- Closes the rear of a 60 mm stepper motor and holds its rear bearing.
- Datum: the stator's rear face, on the motor's axis.
- Stator: bore 32 H6. The bearing's seat must lie within 0.04 mm of its axis. The rotor, 31.88 mm across, ends 3.2 mm inside the bore.
- Bearing 608 (8 x 22 x 7) at 4.1 to 11.1 mm. Behind it a 21.6 mm wave washer works at 1.2 mm height.
- The 8 mm shaft runs on to 38 mm and needs its last 18 mm free for a knob.
- Coils and a circuit board: eight-sided, 49 mm across, up to 7.7 mm, and no nearer the axis than 17.4 mm, plus six leads.
- M3 x 50 tie screws, with 5.5 mm heads, at (±25.5, ±15) mm. Their threads start 32.5 mm ahead of the datum. Other screws, with 10 mm washers, pass the corners on a 70 mm circle.
- A cable outlet sits 29.35 mm above the axis, centred at 7.9 mm, on two M3 screws 11.3 mm each side. The leads rise there.
- Bearing load: 90 N in a jam, plus 30 N preload.
- 6,000 a year.

Everything here hangs on one relation, bearing to stator bore. A spigot of 31.99 h7 enters that bore by 2.3 mm, and it is cut in the same set-up as the 22 mm bearing seat. The seat ends at 12.3 mm: the bearing's rear face plus the squeezed washer.

The rest is cast in A380, since a hollow shape with a central boss would cost too much to mill 6,000 times a year. The cap is 17 mm long, so 21 mm of shaft stays free. Its room is 51.4 mm across and 13.5 deep, which leaves a 3.5 mm end wall.

The outline is stepped in at the corners for the passing screws. The tie screws' heads sink 4.5 mm.

On top, a flat is milled for the outlet, with its two M3 holes. A notch 7 mm wide, open toward the stator, lets the leads be laid in as the cap goes on, so none has to be threaded through.

The part in build123d (millimetres):

```python
"""Rear cap. Z runs rearward from the stator's rear face, and Y is up.

Names in _X are stations along the motor, from a face 125.5 mm ahead of the stator's rear face.
"""

import math
from functools import cache
from build123d import *

FRAME = 60
RACK_CASE_L = 43.5
GEAR_CASE_L = 38
FLANGE_L = 11.5
STACK_L = 32.5
CAP_L = 17
GEAR_CASE_X = RACK_CASE_L
FLANGE_X = GEAR_CASE_X + GEAR_CASE_L
STACK_X = FLANGE_X + FLANGE_L
CAP_X = STACK_X + STACK_L
STOCK, LEAD = 0.4, 0.4  # left for machining; lead-in chamfers
LOW_DRAFT, LOW_CORE_DRAFT = 1.3, 3  # outside and inside of the shallow castings
EDGE_R, ROOT_R = 0.6, 0.8
CLEAR = {3: 3.4, 4: 4.5}
B608 = (8, 22, 7, 12.5)
WAVE_H = 2.06
WAVE_SQUEEZE = 0.86
LOBE_W = 39
LOBE_R = 2.5
STEP_R = 4.5
COIL_ROOM = 51.4
CAP_FLOOR = 3.5
SPIGOT_L = 2.3
SPIGOT_STEP = 2.8
SPIGOT_PLAY = 0.01
FRONT_SEAT_Z = 0.5
REAR_HOLE = 13
TIES = [(sx * 25.5, sy * 15) for sx, sy in ((1, 1), (-1, 1), (-1, -1), (1, -1))]
TIE_SINK_D = 6.4
TIE_SINK = 4.5
LEAD_NOTCH_W, LEAD_NOTCH_H, OUTLET_SEAT = 7, 6.5, 29.35
BORE = 32
SLEEVE_FLANGE_T = 2
CORE_SEAT_L = 28
SPACER_L = 5.3
FRONT_BEARING_X = FLANGE_X + FRONT_SEAT_Z
SLEEVE_X = FRONT_BEARING_X + B608[2] + SPACER_L
ROTOR_X = SLEEVE_X + SLEEVE_FLANGE_T
REAR_BEARING_X = ROTOR_X + CORE_SEAT_L + SPACER_L
REAR_SEAT_Z = REAR_BEARING_X + B608[2] + WAVE_H - WAVE_SQUEEZE - CAP_X
OUTLET_X = 133.4
OUTLET_SCREW_Y = 11.3


def slope(degrees):
    return math.tan(math.radians(degrees))


def turned(profile):
    """A body of revolution about Z from (radius, z) points."""
    with BuildPart() as body:
        with BuildSketch(Plane.XZ):
            Polygon(*profile, align=None)
        revolve(axis=Axis.Z)
    return body.part


def seat(d, depth, lead=LEAD):
    """A flat-bottomed bore with a lead-in, sunk from z = 0."""
    return turned([(0, 0), (d / 2 + lead, 0), (d / 2, -lead), (d / 2, -depth), (0, -depth)])


def core_pin(d, depth, draft=LOW_CORE_DRAFT, nose=EDGE_R):
    """A tapered core, d across at z = 0."""
    with BuildPart() as pin:
        Cone(d / 2 - depth * slope(draft), d / 2, depth, align=(Align.CENTER, Align.CENTER, Align.MAX))
        if nose:
            fillet(pin.edges().sort_by(Axis.Z)[0], nose)
    return pin.part


def from_top(z, points=((0, 0),)):
    return [Pos(x, y, z) for x, y in points]


def from_below(z, points=((0, 0),)):
    return [Pos(x, y, z) * Rot(180, 0, 0) for x, y in points]


def motor_outline():
    """The square frame with its corners stepped in, to clear the corner screws."""
    with BuildSketch() as outline:
        Rectangle(FRAME, LOBE_W)
        Rectangle(LOBE_W, FRAME)
        fillet(outline.vertices().filter_by(lambda v: max(abs(v.X), abs(v.Y)) < LOBE_W / 2 + 0.1), STEP_R)
        fillet(outline.vertices().filter_by(lambda v: max(abs(v.X), abs(v.Y)) > FRAME / 2 - 0.1), LOBE_R)
    return outline.sketch


def octagon(across, corner=0.0):
    with BuildSketch() as outline:
        RegularPolygon(across / 2, 8, major_radius=False, rotation=22.5)
        if corner:
            fillet(outline.vertices(), corner)
    return outline.sketch


def floor_edges(casting, z):
    return casting.edges().filter_by(lambda e: all(abs((e @ t).Z - z) < 1e-4 for t in (0, 0.5, 1)))


def bearing_boss(height):
    """The boss round a motor bearing as cast, hanging from its tip at z = 0."""
    r = BORE / 2 + STOCK
    return turned([(0, 0), (r, 0), (r + height * slope(LOW_CORE_DRAFT), -height), (0, -height)])


def spigot_cut():
    """What is milled off a bearing boss, whose tip then centres in the stator's bore."""
    r, wide = (BORE - SPIGOT_PLAY) / 2, BORE / 2 + 2
    return turned([(0, 0), (r - 0.3, 0), (r, -0.3), (r, -SPIGOT_STEP), (wide, -SPIGOT_STEP), (wide, 1), (0, 1)])


def coil_room(depth):
    with BuildPart() as room:
        extrude(octagon(COIL_ROOM, 3), amount=-depth, taper=LOW_CORE_DRAFT)
    return room.part


@cache
def rear_cap_casting():
    tip = -SPIGOT_L - STOCK
    with BuildPart() as cap:
        extrude(Pos(0, 0, -STOCK) * motor_outline(), amount=CAP_L + STOCK, taper=LOW_DRAFT)
        fillet(cap.faces().sort_by(Axis.Z)[-1].edges(), EDGE_R)
        with Locations(from_below(-STOCK)):  # room for the coil ends and the board
            add(coil_room(CAP_L - CAP_FLOOR + STOCK), mode=Mode.SUBTRACT)
        with Locations(from_below(tip)):
            add(bearing_boss(CAP_L - CAP_FLOOR - tip))
            add(core_pin(B608[1] - 2 * STOCK, REAR_SEAT_Z - STOCK - tip), mode=Mode.SUBTRACT)
        fillet(floor_edges(cap, CAP_L - CAP_FLOOR), ROOT_R)
        with Locations(from_top(CAP_L, TIES)):  # the tie screws' heads are sunk
            add(core_pin(TIE_SINK_D, TIE_SINK, nose=0), mode=Mode.SUBTRACT)
    return cap.part


top = Plane((0, OUTLET_SEAT, OUTLET_X - CAP_X), x_dir=(1, 0, 0), z_dir=(0, 1, 0))
with BuildPart() as cap:
    add(rear_cap_casting())
    add(turned([(BORE / 2 + 2, 0), (FRAME, 0), (FRAME, -SPIGOT_L), (BORE / 2 + 2, -SPIGOT_L)]), mode=Mode.SUBTRACT)
    with Locations(from_below(-SPIGOT_L)):  # seat of a 608 bearing and its wave washer
        add([spigot_cut(), seat(B608[1], REAR_SEAT_Z + SPIGOT_L), seat(REAR_HOLE, CAP_L + SPIGOT_L)], mode=Mode.SUBTRACT)
    with Locations(TIES):
        Hole(CLEAR[3] / 2)
    split(bisect_by=top, keep=Keep.BOTTOM)  # the outlet's seat
    with BuildSketch(top):  # notch for the leads, open toward the stator, and the outlet's two M3 holes
        SlotCenterPoint((0, CAP_L / 2), (0, 0), LEAD_NOTCH_W)
        with Locations((OUTLET_SCREW_Y, 0), (-OUTLET_SCREW_Y, 0)):
            Circle(3 / 2)
    extrude(amount=-LEAD_NOTCH_H, mode=Mode.SUBTRACT)

result = cap.part
```
